This housing joins a small drone's motor and rotor shaft to an arm. Origin: rotor axis, at the arm's top face.

- Motor: 8 × 20 mm, axis 6.95 mm inboard, front face at −7.7, shaft down with a 4.9 mm pinion on. Its can reaches about 85 °C.
- Shaft: 1.5 mm, in two 3 × 2 mm bushes, at −8.9 to −6.9 and 10.8 to 12.8. Its gear turns below −9.
- Arm opening: radius 6.45 on the rotor axis, 5.15 on the motor's.
- Arm cradle: backs the foot of the motor's sleeve on its inboard side against knocks; radius 5.13 on the motor's axis, from −6.4 down.
- Arm post: 3.4 mm across, 8.15 outboard, top at 4.5, with a hole for a 1.4 mm screw from below.
- Cap: closes the top at 13.3; hooked tabs, 4 × 1 mm, reach 8.2 at ±64° from outboard and at the motor's end.
- Wheel: 10.9 outboard.

The motor's plug, 3.5 × 3.5 × 1.3 mm, drops through into the arm. Lift is 0.4 N, torque 3.2 mN m. Yearly need: 400,000.

Gear mesh and heat decide this part. Both bearing seats and the motor's bore are in one moulding, so the mould sets the 6.95 mm centres. ABS softens near 80 °C, below the can's temperature, so I use a heat-resistant PC-ABS.

The motor's bore is 8.04 mm, with four crush ribs at 7.91 mm. Two long ones lie on the line of centres and hold the mesh; two short ones steady the can sideways. Each bush has four ribs at 2.94 mm. The ribs yield, so the walls are hardly stretched.

Two hollow lobes let air round the can. It passes through six side slots, 1 mm wide, and two 5 × 2.1 mm windows in the deck, which also pass the plug edgeways. Side slides core the slots and two of the cap's catches, an end slide the third.

A 2 mm spigot locates the pod in the arm, and an ear over the post takes the screw. The wall behind the two side tabs is cored from below to save weight.

The part in FreeCAD (millimetres):

```python
"""Pod. The origin is on the rotor axis, x points outboard, and the arm's top face, the brief's zero, is at z = 23."""

import math
import FreeCAD as App
import Part
from FreeCAD import Vector

WALL = 0.92
DRAFT, LEAST_DRAFT, SHUT_OFF = 1.0, 0.6, 3
PLAY, LEAD_IN = 0.1, 0.3  # a side, between mouldings that nest
PILOT_R = 0.58
BOSS_R = 1.7
MODULE = 0.3
PINION_TEETH = 14
GEAR_TEETH = 32
CENTRES = MODULE * (PINION_TEETH + GEAR_TEETH) / 2 + 0.05  # opened for the scatter of mouldings and the swelling of the nylon rotor gear
MOTOR_CRUSH, BUSH_CRUSH, CRUSH_RIB_R = 0.09, 0.06, 0.35  # motors and bushes sit on ribs, which yield so that the wall round them is not stretched
BUSH_D = 3
BUSH_L = 2
BUSH_PROUD = 0.2
BUSH_SEAT = 3.06
BUSH_RIBS = 4
MOTOR_D = 8
MOTOR_Z = 15.3
POD_Z, POD_TOP, POD_FOOT = 23, 36.3, 14.3
POD_R, POD_MOTOR_R, POD_LOBES, POD_DRAFT = 7.35, 5.8, 7.3, 0.6
SPIGOT_R, SPIGOT_L, SLEEVE_R = 6.35, 2, 5.05
SHAFT_TUBE_R, SHAFT_WAY_R, SPINE_W, SPINE_TOP, TUBE_TOP = 2.45, 1.35, 2.4, 31, 35.6
MOTOR_GRIP, PINION_WAY_R = 14.5, 2.7
DECK_WINDOW, DECK_WINDOW_AT = (5, 2.1), (-0.2, 3.75)  # they pass the motor's plug, and air
SLOTS = (-5.1, -7.5, -9.9)
SLOT_W = 1.1
SLOT_TOP = 28
EAR_X = 8.15
EAR_Z = 27.5
EAR_TOP = 32.3
TAB_ANGLE, TAB_W, TAB_T, TAB_Z = 64, 4, 1, 31.2
TAB_CORE_W, TAB_CORE_R, TAB_CORE_TOP = 5.8, (5.1, 6.35), 30  # the wall behind the side tabs is cored from below, to save weight: width, radii and height at the pocket's top
HOOK_W, HOOK, HOOK_Z, HOOK_PLAY = 2.2, 0.35, 31.9, 0.2
ORIGIN, Z_AXIS = Vector(0, 0, 0), Vector(0, 0, 1)


def taper(length, draft=DRAFT):
    return abs(length) * math.tan(math.radians(draft))


def post(r, z0, z1, draft=DRAFT, at=(0, 0)):
    """A round post or core pin of radius r at z0 that narrows toward z1."""
    base, way, height = Vector(*at, z0), Vector(0, 0, z1 - z0), abs(z1 - z0)
    return Part.makeCone(r, r - taper(height, draft), height, base, way) if draft else Part.makeCylinder(r, height, base, way)


def pilot(r, z0, z1, draft, sized=0, at=(0, 0)):
    """A post that widens upward from a chamfered foot; r holds at its foot (sized 0) or at its top (1)."""
    foot = r - sized * taper(z1 - z0, draft)
    spigot = post(foot, z0, z1, -draft, at)
    return spigot.makeChamfer(LEAD_IN, [e for e in spigot.Edges if e.CenterOfMass.z < z0 + 0.01])


def pad(x0, x1, y0, y1, z0, z1, draft=DRAFT):
    """A block of these sizes at z0 that narrows toward z1."""
    inset = taper(z1 - z0, draft)
    low, high = (0, inset) if z1 > z0 else (inset, 0)
    # a wedge tapers along its own y, so it is drawn in the order y, z, x and turned upright
    block = Part.makeWedge(
        y0 + low, min(z0, z1), x0 + low, x0 + high, y0 + high,
        y1 - low, max(z0, z1), x1 - low, x1 - high, y1 - high,
    )
    return block.rotated(ORIGIN, Vector(1, 1, 1), 120)


def lobes(r, motor_r, z0, z1, draft=DRAFT, apart=POD_LOBES):
    """The pod's outline: one post round the rotor shaft and one round the motor."""
    return post(r, z0, z1, draft).fuse(post(motor_r, z0, z1, draft, (-apart, 0)))


def tab_places():
    """The cap's three tabs: the frame of each, on its lobe's axis with x toward the tab, and the lobe's radius at the top."""
    less = taper(POD_TOP - POD_Z, POD_DRAFT)
    return [
        (App.Placement(ORIGIN, App.Rotation(Z_AXIS, TAB_ANGLE)), POD_R - less),
        (App.Placement(ORIGIN, App.Rotation(Z_AXIS, -TAB_ANGLE)), POD_R - less),
        (App.Placement(Vector(-POD_LOBES, 0, 0), App.Rotation(Z_AXIS, 180)), POD_MOTOR_R - less + 0.25),
    ]


def ring(profile):
    """A solid of revolution about z; profile: (radius, z) corners."""
    points = [Vector(r, 0, z) for r, z in profile]
    return Part.Face(Part.makePolygon(points + points[:1])).revolve(ORIGIN, Z_AXIS, 360)


def band(place, profile, width, draft=0.0):
    """A strip of a ring about the z of its place, on the +x side; profile: (radius, z) corners. With draft it narrows downward."""
    top, bottom = max(z for _, z in profile), min(z for _, z in profile)
    strip = ring(profile).common(pad(0, 12, -width / 2, width / 2, top + 0.01, bottom - 0.01, draft))
    return strip.transformed(place.toMatrix())


def slot_outline(x, y, r):
    """An upright slot with round ends of radius r, in the plane at y."""
    end = (SLOT_W - 0.1) / 2
    low, high = SLOT_TOP - 8 + end, SLOT_TOP - end
    return Part.Wire([
        Part.LineSegment(Vector(x - r, y, low), Vector(x - r, y, high)).toShape(),
        Part.Arc(Vector(x - r, y, high), Vector(x, y, high + r), Vector(x + r, y, high)).toShape(),
        Part.LineSegment(Vector(x + r, y, high), Vector(x + r, y, low)).toShape(),
        Part.Arc(Vector(x + r, y, low), Vector(x, y, low - r), Vector(x - r, y, low)).toShape(),
    ])


def pod_slots(hand):
    """The three cooling slots of one side, as a slide cores them."""
    r = (SLOT_W - 0.1) / 2
    above = Part.makeBox(30, 30, 10, Vector(-20, -15, POD_Z))
    return [
        Part.makeLoft([slot_outline(x, hand * 0.5, r), slot_outline(x, hand * 9.5, r + taper(9, 0.6))], True, True).common(above)
        for x in SLOTS
    ]


def pod_catches():
    """The windows that the cap's hooks spring into: one for each side slide, one for the end slide."""
    z0, z1, r = TAB_Z, HOOK_Z + HOOK_PLAY, tab_places()[0][1] - TAB_T - HOOK / 2
    x, half = r * math.cos(math.radians(TAB_ANGLE)), HOOK_W / 2 + 0.15
    return [pad(x - half, x + half, 3, 10, z0, z1, 0), pad(x - half, x + half, -10, -3, z0, z1, 0), pad(-CENTRES - 8, -CENTRES - 3, -half, half, z0, z1, 0)]


def crush_rib(d, z0, z1):
    """A straight rib on the +x side of a seat, its crest on the diameter d, with a lead-in beyond z1."""
    at = (d / 2 + CRUSH_RIB_R, 0)
    return post(CRUSH_RIB_R, z0, z1, 0, at).fuse(post(CRUSH_RIB_R, z1, z1 + math.copysign(0.6, z1 - z0), 20, at))


def motor_seat():
    """The motor's bore: two long crush ribs hold it in mesh, two short ones in the sleeve hold it sideways."""
    bore = post(MOTOR_D / 2 + 0.02, MOTOR_Z, POD_TOP + 1, -POD_DRAFT)
    for angle in range(0, 360, 90):
        rib = crush_rib(MOTOR_D - MOTOR_CRUSH, MOTOR_Z, POD_Z - 0.8 if angle % 180 else MOTOR_Z + MOTOR_GRIP)
        bore = bore.cut(rib.rotated(ORIGIN, Z_AXIS, angle))
    return bore.translated(Vector(-CENTRES, 0, 0))


def bush_seat(mouth, way):
    """The room for a bush, between its ribs; way: 1 if it lies above its mouth."""
    floor, lean = mouth + way * (BUSH_L - BUSH_PROUD), taper(BUSH_L - BUSH_PROUD - LEAD_IN, LEAST_DRAFT) / 2
    seat = ring([(0, mouth), (BUSH_SEAT / 2 + 0.15, mouth), (BUSH_SEAT / 2 + lean, mouth + way * LEAD_IN), (BUSH_SEAT / 2 - lean, floor), (0, floor)])
    rib = crush_rib(BUSH_D - BUSH_CRUSH, floor, mouth + way * 0.62)
    for k in range(BUSH_RIBS):
        seat = seat.cut(rib.rotated(ORIGIN, Z_AXIS, 360 * (k + 0.5) / BUSH_RIBS))
    return seat


def pod_room():
    """The hollow of both lobes above the deck, which lets air round the motor."""
    deck, top = POD_Z + WALL, POD_TOP + 1
    wall = WALL + 2 * taper(POD_TOP - POD_Z, POD_DRAFT)
    room = lobes(POD_R - wall, POD_MOTOR_R - wall, deck, top, -POD_DRAFT)
    room = room.cut(post(SHAFT_TUBE_R + 0.12, deck, TUBE_TOP, POD_DRAFT))
    room = room.cut(pad(-CENTRES + 2, 0, -SPINE_W / 2, SPINE_W / 2, deck, SPINE_TOP, POD_DRAFT))
    room = room.cut(post(BOSS_R + WALL + 0.3, deck, EAR_Z + WALL, POD_DRAFT, (EAR_X, 0)))  # behind the ear
    for place, r in tab_places()[:2]:  # behind the tabs
        back = r - TAB_T - WALL - 0.1
        room = room.cut(band(place, [(back - taper(top - deck, POD_DRAFT), deck), (r, deck), (r, top), (back, top)], TAB_W + 1.6, -POD_DRAFT))
    room = room.cut(pad(-POD_LOBES - POD_MOTOR_R, SLOTS[-1], -POD_MOTOR_R, POD_MOTOR_R, deck, top, POD_DRAFT))
    for hand in (1, -1):  # where the lobes meet
        room = room.cut(pad(SLOTS[0] - 0.3, SLOTS[0] + 1.6, *sorted((hand * (MOTOR_D / 2 - 0.2), hand * POD_R)), deck, top, POD_DRAFT))
    return room.removeSplitter()


def pod_scallop():
    """The room for the arm's post, under the ear."""
    return post(BOSS_R + PLAY + taper(EAR_Z - POD_Z, SHUT_OFF), POD_Z - 0.01, EAR_Z, SHUT_OFF, (EAR_X, 0))


def pod_pockets():
    """The pocket under each side tab, which opens into the deck's window; the mould shuts off on its inner face and its sides."""
    (inner, outer), foot = TAB_CORE_R, POD_Z - SPIGOT_L - 0.1
    deep = TAB_CORE_TOP - foot
    profile = [(inner - taper(deep, SHUT_OFF), foot), (outer + taper(deep, LEAST_DRAFT), foot), (outer, TAB_CORE_TOP), (inner, TAB_CORE_TOP)]
    return [band(place, profile, TAB_CORE_W, -SHUT_OFF) for place, _ in tab_places()[:2]]


def deck_window(hand):
    """The rounded window through the deck on one side."""
    length, width = DECK_WINDOW
    corner = Vector(DECK_WINDOW_AT[0] - length / 2, hand * DECK_WINDOW_AT[1] - width / 2, POD_Z)
    window = Part.makeBox(length, width, WALL, corner)
    return window.makeFillet(0.9, [e for e in window.Edges if e.BoundBox.ZLength > WALL / 2])


pod = lobes(POD_R, POD_MOTOR_R, POD_Z, POD_TOP, POD_DRAFT)
pod = pod.fuse(post(BOSS_R, EAR_Z, EAR_TOP, DRAFT, (EAR_X, 0)))
pod = pod.fuse(pilot(SPIGOT_R, POD_Z - SPIGOT_L, POD_Z, 2, 1)).removeSplitter()
pod = pod.cut(post(SPIGOT_R - WALL - 0.1, POD_Z - SPIGOT_L, POD_Z, 2))
pod = pod.fuse(post(SHAFT_TUBE_R + 0.08, POD_Z, POD_FOOT, LEAST_DRAFT))
pod = pod.fuse(pilot(SLEEVE_R, POD_FOOT, POD_Z, LEAST_DRAFT, 1, (-CENTRES, 0)))
pod = pod.fuse(pad(-CENTRES, 0, -SPINE_W * 0.7, SPINE_W * 0.7, POD_Z, POD_FOOT, LEAST_DRAFT)).removeSplitter()

cutters = [pod_room(), pod_scallop()]
cutters += pod_pockets()
cutters.append(post(PILOT_R, EAR_Z, EAR_TOP, LEAST_DRAFT, (EAR_X, 0)))
cutters.append(motor_seat())
cutters.append(post(PINION_WAY_R, POD_FOOT, MOTOR_Z, 0, (-CENTRES, 0)))
cutters += [post(SHAFT_WAY_R, mouth, POD_Z, 0.5) for mouth in (POD_FOOT, TUBE_TOP)]
cutters += [bush_seat(POD_FOOT, 1), bush_seat(TUBE_TOP, -1)]
cutters += [deck_window(hand) for hand in (1, -1)]
for place, r in tab_places():
    floor = r - TAB_T - 0.05
    cutters.append(band(place, [(floor, TAB_Z - 0.3), (r + 1, TAB_Z - 0.3), (r + 1, POD_TOP + 0.5), (floor - taper(5.2, LEAST_DRAFT), POD_TOP + 0.5)], TAB_W + 0.4, DRAFT))
cutters += pod_catches()
cutters += pod_slots(1) + pod_slots(-1)
for cutter in cutters:
    pod = pod.cut(cutter)

result = pod.removeSplitter()
Part.show(result)
```
